Two of these blades make one rotor of a 174 g quadcopter. They turn clockwise, seen from above, and must fold by hand and give way in a knock.

- Each blade swings on a steel post 4.9 mm from the rotor's axis. The post is 2.6 mm across and 2.9 mm high above a 4.2 mm seat.
- An M1.6 screw closes the post. Its head is 3.5 mm across and 0.8 mm high and seats on the post's top.
- The motor's bell, 17.6 mm across, lies 1.7 mm below the seat.
- The next rotor's axis is 143 mm away; stay within 70 mm of your own.
- Lift is 0.21 N a blade in hover at 6,100 rpm and up to 0.45 N. Unloaded speed is 12,200 rpm.
- The hover must take little power.
- Needed: 400,000 a year.

Low hover power asks for a large rotor with thin, twisted blades. The tip lies 58.5 mm from the pivot, so the rotor measures 127 mm and keeps clear of its neighbour.

I mould it in PA6, which is tough and fills the 0.3 mm trailing edge. The section is an aerofoil, 1.5 mm thick near the root and 0.7 mm at the tip. Pitch falls from 26° to 13° because the tip moves faster. Seen from above, the blade is widest, about 13.6 mm, halfway out.

The eye is 5.8 mm across with a 2.8 mm bore. Its floor is 2.75 mm thick on a 2.9 mm post, so the screw tightens on steel and leaves 0.15 mm of end play. The blade swings freely and spin pulls it straight. A counterbore takes the screw's head.

At 12,200 rpm a 0.8 g blade with its centre 30 mm out pulls about 39 N. Over 3.0 × 2.75 mm of eye that is 5 MPa, which is low for PA6.

The part in FreeCAD (millimetres):

```python
"""Blade A. Turns clockwise, seen from above."""

import math
import FreeCAD as App
import Part
from FreeCAD import Vector

PIVOT_D = 2.6
BLADE = [(0.6, 2.3, 2.3, 16, 1.6), (4.0, 4.0, 3.8, 23, 1.5), (9.0, 5.2, 5.7, 26, 1.4), (19.0, 5.8, 7.7, 24, 1.25), (30.0, 5.5, 8.1, 21, 1.15),
         (40.0, 4.9, 7.3, 18, 1.05), (50.0, 3.8, 5.4, 15, 0.9), (58.5, 2.4, 2.6, 13, 0.7)]
BLADE_Z, BLADE_EDGE, BLADE_CAMBER, BLADE_TIP_R = 2.1, 0.3, 0.04, 1.2  # a round nose; nylon fills a trailing edge of this thickness
EYE_D, EYE_H, EYE_SEAT, EYE_PLAY, BLADE_SCREW_HEAD = 5.8, 3.6, 2.75, 0.1, 3.5


def slope(angle):
    return math.tan(math.radians(angle))


def outline(points, z=0.0):
    """A flat polygon."""
    corners = [Vector(x, y, z) for x, y in points]
    return Part.Face(Part.makePolygon(corners + corners[:1]))


def prism(points, z0, z1, radius):
    """The polygon drawn from z0 to z1, its corners rounded."""
    solid = outline(points, z0).extrude(Vector(0, 0, z1 - z0))
    uprights = [e for e in solid.Edges if e.BoundBox.ZLength > (z1 - z0) / 2]
    return solid.makeFillet(radius, uprights)


def eased(rows, count):
    """Rows at even steps, on curves that pass through the given ones without overshoot."""
    steps = [math.hypot(b[0] - a[0], b[1] - a[1]) for a, b in zip(rows, rows[1:])]
    rates = [[(v - u) / h for u, v in zip(a, b)] for a, b, h in zip(rows, rows[1:], steps)]
    slopes = [rates[0], *([2 * p * q / (p + q) if p * q > 0 else 0 for p, q in zip(a, b)] for a, b in zip(rates, rates[1:])), rates[-1]]
    out = []
    for i in range(count):
        s, k = i * sum(steps) / (count - 1), 0
        while k < len(steps) - 1 and s > steps[k]:
            s, k = s - steps[k], k + 1
        t, h = s / steps[k], steps[k]
        out.append([(1 + 2 * t) * (1 - t) ** 2 * a + t * (1 - t) ** 2 * h * p + t * t * (3 - 2 * t) * b + t * t * (t - 1) * h * q
                    for a, b, p, q in zip(rows[k], rows[k + 1], slopes[k], slopes[k + 1])])
    return out


def blade_lines(reach, lead, trail, pitch, thick):
    """Bezier points (y, z) of a section's mean line, from the leading edge, and of its upper and lower face: an aerofoil."""
    chord, steep = lead + trail, 1 / math.cos(math.radians(pitch))
    mean = [(y := -lead + chord * k / 3, BLADE_Z - y * slope(pitch) + hump * chord * BLADE_CAMBER) for k, hump in enumerate((-0.5, 1.0, 0.6, -0.5))]
    nose, tail = ([a + share * (b - a) for a, b in zip(*ends)] for share, ends in ((0.06, mean[:2]), (0.35, mean[2:])))
    halves = (BLADE_EDGE / 2, thick * 0.55, thick * 0.58, thick * 0.46, BLADE_EDGE / 2)
    return mean, *([(y, z + side * half * steep) for (y, z), half in zip([mean[0], nose, mean[1], tail, mean[3]], halves)] for side in (1, -1))


def bezier(points):
    curve = Part.BezierCurve()
    curve.setPoles(points)
    return curve.toShape()


wires = []
for row in eased(BLADE, 16):
    upper, lower = ([Vector(row[0], y, z) for y, z in face] for face in blade_lines(*row)[1:])
    wires.append(Part.Wire([
        bezier(upper), Part.makeLine(upper[-1], lower[-1]), bezier(lower[::-1]), Part.makeLine(lower[0], upper[0]),
    ]))
blade = Part.makeLoft(wires, True, False, False, 8)

reach, lead, trail, *_ = BLADE[-1]
tip = [(reach - 12, -lead - 7), (reach - 0.05, 0.3 - lead), (reach - 0.05, trail - 0.3), (reach - 12, trail + 9)]
blade = blade.common(prism([*tip, (-9, 12), (-9, -12)], -5, 10, BLADE_TIP_R))

blade = blade.fuse(Part.makeCylinder(EYE_D / 2, EYE_H))
blade = blade.cut(Part.makeCylinder(PIVOT_D / 2 + EYE_PLAY, EYE_H))
blade = blade.cut(Part.makeCylinder(BLADE_SCREW_HEAD / 2 + EYE_PLAY, EYE_H - EYE_SEAT, Vector(0, 0, EYE_SEAT)))

result = blade
Part.show(result)
```
